Between the spinning discs of a turbopump stand fixed vanes that hinder gas from flowing back; they come as half rings, because they must slide in from the side past a finished rotor, and 8,400 are needed a year. Taking the half's underside as zero, the discs leave it the room from −0.75 to 3.25 mm; their blades run from 68 to 104 mm diameter at 20°, and their hub is 29 mm across. Two halves lie in a ring's 111 mm recess and are clamped outside 106 mm diameter, with their 0.5 mm thickness counted in the stack's length; they see vacuum, bake-out at 80 °C and a shaft that can move 0.2 mm sideways.

At 8,400 a year a press tool pays, so each half is stamped from 0.5 mm strip. Its 22 vanes are lanced on three sides and bent up by 20°, sloping the opposite way to the rotor's blades. Quarter-hard 5052-H32 takes the 0.5 mm bend radius, equal to the sheet's thickness.

The vanes span 68 to 104 mm diameter, like the blades they face. Their highest edge stands 2.5 mm above the underside, which leaves 0.75 mm to the disc on either side. Webs of 1.4 mm between the vanes tie the inner band to the rim.

The rim is 110.8 mm across, so it drops into the 111 mm recess and offers 2.4 mm of width to the clamp. The 32 mm bore clears the rotor's hub by 1.5 mm.

Each half stops 0.1 mm short of the centre line. Centred in the recess, the pair keeps a gap of 0.2 mm, so the halves do not force each other outwards.

The part in FreeCAD (millimetres):

```python
"""Flat stator half."""

import FreeCAD as App
import Part
from FreeCAD import Vector
from math import radians, tan

ANGLE, ROOT_D = 20, 68
ROTOR_D = 104
STATOR_D, STATOR_BORE, STATOR_T, VANES, VANE_WEB, VANE_BEND, SPLIT = 110.8, 32, 0.5, 22, 1.4, 0.5, 0.1
VANE_STEP = 178 / VANES
VANE_TURNS = [2 + k * VANE_STEP for k in range(VANES)]


def vane_flat():
    """A vane before it is bent up: lanced on three sides, with its root along x."""
    inner, outer = ROOT_D / 2, ROTOR_D / 2
    return [(outer, 0), *[(r, r * tan(radians(VANE_STEP)) - VANE_WEB) for r in (outer, inner)], (inner, 0)]


def vane_allowance():
    return radians(ANGLE) * (VANE_BEND + 0.38 * STATOR_T)


def polygon(points):
    return Part.Face(Part.makePolygon(points + points[:1]))


def around(shape):
    """Copies of a shape at all the vanes' places."""
    return [shape.rotated(Vector(0, 0, 0), Vector(0, 0, 1), -turn) for turn in VANE_TURNS]


root, root_dir = Vector(0, 0, STATOR_T + VANE_BEND), Vector(-1, 0, 0)
blade = polygon([Vector(x, -max(y - vane_allowance(), 0), 0) for x, y in vane_flat()[::-1]])
blade = blade.extrude(Vector(0, 0, STATOR_T)).rotated(root, root_dir, ANGLE)
bend = polygon([
    Vector(ROOT_D / 2, 0, 0),
    Vector(ROTOR_D / 2, 0, 0),
    Vector(ROTOR_D / 2, 0, STATOR_T),
    Vector(ROOT_D / 2, 0, STATOR_T),
]).revolve(root, root_dir, ANGLE)
vane = blade.fuse(bend).removeSplitter()

half = Part.makeCylinder(STATOR_D / 2, STATOR_T)
half = half.cut(Part.makeCylinder(STATOR_BORE / 2, STATOR_T))
half = half.cut(Part.makeBox(2 * STATOR_D, STATOR_D, STATOR_T, Vector(-STATOR_D, -SPLIT, 0)))
slot = polygon([Vector(x, -y, 0) for x, y in vane_flat()[::-1]]).extrude(Vector(0, 0, STATOR_T))
half = half.cut(around(slot))
half = half.multiFuse(around(vane)).removeSplitter()

result = half
Part.show(result)
```
